For the brush drive of a robot vacuum, design the pinion on the motor's shaft. The motor's front face is the datum.

The shaft is knurled, 2.3 mm in diameter, and ends 10.8 mm from that face. Two screw heads beside it, centred 8 mm from the axis, rise to 4.4 mm; the gearbox cover begins at 12.3 mm. The mating gear is nylon with 61 teeth, module 0.6, 20° pressure angle and profile shift −0.3. Its teeth run from 7.8 to 11.3 mm, on a centre distance of 22.8 mm.

The motor turns at about 8,100 rpm under load, with 7 mN m in normal running and 20 mN m when the brush jams. The pinion must not creep along the shaft or slip over 1,000 hours, and an assembler should be able to fit it without a gauge. One per robot, 100,000 a year.

The centre distance leaves 15 teeth: 2 × 22.8 / 0.6 − 61. Fifteen would be undercut, so they take the shift of +0.3 that matches the gear's −0.3.

Strength is no problem. In a jam the teeth carry 20 / 4.5 = 4.4 N, about 6 MPa over the 3.5 mm in mesh. Wear at 8,100 rpm counts for more, so the pinion is acetal against the gear's nylon. Moulding gives finished teeth in one step.

The bore is 2.24 mm, pressed on the 2.3 mm knurl. It is blind and 5.3 mm deep: the assembler pushes until the shaft meets its floor, and the pinion then stands from 5.5 to 11.8 mm. That covers the mating teeth on both sides, clears the screw heads by 1.1 mm and stays 0.5 mm off the cover.

The closed end is 1 mm thick and takes the gate in its middle, so the plastic flows evenly to all the teeth.

The part in build123d (millimetres):

```python
"""Roller pinion. z = 0 is its open end, 5.5 mm from the motor's front face; +z points away from the motor."""

import math
from build123d import *

SIDES = (1, -1)
MODULE, BACKLASH = 0.6, 0.12
SHIFT = 0.3
ROLLER_TEETH = (15, 61, 19, 29)  # motor pinion, cluster wheel and pinion, output
ROLLER_MOTOR = dict(d=27.7, length=37.8, shaft=2.3, reach=10.8, boss=(10, 2), screws=8, thread=2.5)
ADD = Mode.ADD
CUT = Mode.SUBTRACT
ASIDE = Mode.PRIVATE


def sin(angle):
    return math.sin(math.radians(angle))


def cos(angle):
    return math.cos(math.radians(angle))


def tan(angle):
    return math.tan(math.radians(angle))


def polar(r, angle, centre=(0, 0)):
    return centre[0] + r * cos(angle), centre[1] + r * sin(angle)


def bores(spots, d, mouth, floor, draft=0.55, mode=CUT):
    """Upright cored holes with a lead-in of 0.3 at the mouth."""
    lead = mouth + math.copysign(0.3, floor - mouth)
    profile = [(0, mouth), (d / 2 + 0.3, mouth), (d / 2, lead), (d / 2 - abs(floor - lead) * tan(draft), floor), (0, floor)]
    add([turned(profile, at, mode=ASIDE) for at in spots], mode=mode)


def turned(profile, at=(0, 0), sweep=(0, 360), mode=ADD):
    """A profile of (radius, z) turned about an upright axis; the sweep is counted from -y."""
    seat = Plane((*at, 0), (sin(sweep[0] + 180 * (sweep[1] == 360)), -cos(sweep[0] + 180 * (sweep[1] == 360)), 0))
    section = Face(Wire.make_polygon([seat.from_local_coords((r, 0, z)) for r, z in profile]))
    return revolve(section, Axis((*at, 0), (0, 0, 1)), sweep[1] - sweep[0], mode=mode)


def teeth(count, z0, z1, shift=0):
    """Involute spur teeth of 20 degrees, the first on +x."""
    pitch = MODULE * count / 2
    base, tip, root = pitch * cos(20), pitch + MODULE * (1 + shift), pitch - MODULE * (1.25 - shift)
    involute = lambda r: math.degrees(math.tan(a := math.acos(min(base / r, 1))) - a)
    half = lambda r: math.degrees((MODULE * (math.pi / 2 + 2 * shift * tan(20)) - BACKLASH / 2) / (2 * pitch)) + involute(pitch) - involute(r)
    low = root if base < root + 0.3 else base
    edges = []
    for k in range(count):
        spot = lambda r, side, n=k: polar(r, 360 * n / count + side * half(r))
        for side in SIDES:
            edges.append(Edge.make_three_point_arc(spot(low, side), spot((low + tip) / 2, side), spot(tip, side)))
            if low > root:
                edges.append(Edge.make_line(spot(root, side), spot(low, side)))
        edges += [Edge.make_line(spot(tip, -1), spot(tip, 1)), Edge.make_line(spot(root, 1), spot(root, -1, k + 1))]
    extrude(Pos(0, 0, z0) * Face(Wire(edges)), z1 - z0, dir=(0, 0, 1))


ORIGIN = [(0, 0)]
ROLLER_PINION_Z = 5.5

depth = ROLLER_MOTOR["reach"] - ROLLER_PINION_Z
with BuildPart() as pinion:
    teeth(ROLLER_TEETH[0], 0, depth + 1, SHIFT)
    bores(ORIGIN, ROLLER_MOTOR["shaft"] - 0.06, 0, depth, 0)  # pressed on until the shaft meets the floor

result = pinion.part
```
